Spray tips on our drone wear and clog, so users change them in the field, with gloves on and without tools. We need the cap that holds a tip on its nozzle body.

Measure from the top of the tip's flange. The flange is 15 mm across and 2 mm thick; below it the tip is 10 mm across down to 10 mm, then narrows and ends at 18 mm. Its spray fan must stay free. On the flange lies a flat seal, 15 mm outside and 2 mm thick, which should be squeezed to 1.6 mm. The nozzle body has an M18 x 1.5 male thread from 5 to 12 mm above the datum.

Pressure reaches 5 bar, which over the seal's area pushes the tip down with 88 N. Crop chemicals all day. Eight on each of 2,000 aircraft: 16,000 a year.

Acetal takes wet crop chemicals, runs smoothly on a plastic thread and moulds well at 16,000 a year. The M18 thread is tapped after moulding, so the tool needs no unscrewing core. It is 8.5 mm deep, but the countersink at its mouth takes the top 1.4 mm. From 5 to 9.6 mm above the datum, 4.6 mm of full thread engages: three turns, still ample for 88 N.

Inside, a shoulder takes the underside of the tip's flange and presses it up against the seal. The hole below it is 10.4 to 10.6 mm wide and lets the 10 mm tip through. The cap ends 9 mm below the datum, so the last 9 mm of the tip stands free and the fan doesn't touch the cap.

For gloved fingers there are two wings, 13 mm high and 28.6 mm across, and a 27 mm rim at the top. The lower end tapers to a cone.

CAD program (CadQuery, mm):

```python
"""Nozzle cap."""

import cadquery as cq

DRAFT = 1.0
NOZZLE_THREAD = 18


def drilled(z, d, depth):
    """A blind hole that ends in the drill's point."""
    return (
        cq.Workplane("XZ")
        .polyline([(0, z), (d / 2, z), (d / 2, z - depth), (0, z - depth - 0.3 * d)])
        .close()
        .revolve(360, (0, 0), (0, 1))
    )


def nozzle_cap_moulding():
    """z = 0 is the top of the tip's flange."""
    r = NOZZLE_THREAD / 2
    body = (
        cq.Workplane("XZ")
        .polyline([(r + 0.6, 11), (r + 4.5, 11), (r + 4.45, 8.5), (r + 3, 7.5), (r + 2.8, -2), (7.6, -9), (5.2, -9), (5.3, -2), (r - 1, -2), (r - 0.85, 9.5)])
        .close()
        .revolve(360, (0, 0), (0, 1))
    )
    ribs = (
        cq.Workplane(cq.Plane(origin=(0, 0, 11), xDir=(1, 0, 0), normal=(0, 0, -1)))
        .pushPoints([(0, -(r + 3.65)), (0, r + 3.65)])
        .rect(2.6, 3.3)
        .extrude(13, taper=DRAFT)
    )
    return body.union(ribs)


result = (
    nozzle_cap_moulding()
    .cut(drilled(11, NOZZLE_THREAD - 1.5, 11))
    .cut(cq.Workplane("XY", origin=(0, 0, 11)).circle(NOZZLE_THREAD / 2).extrude(-8.5))  # tapped
)
```
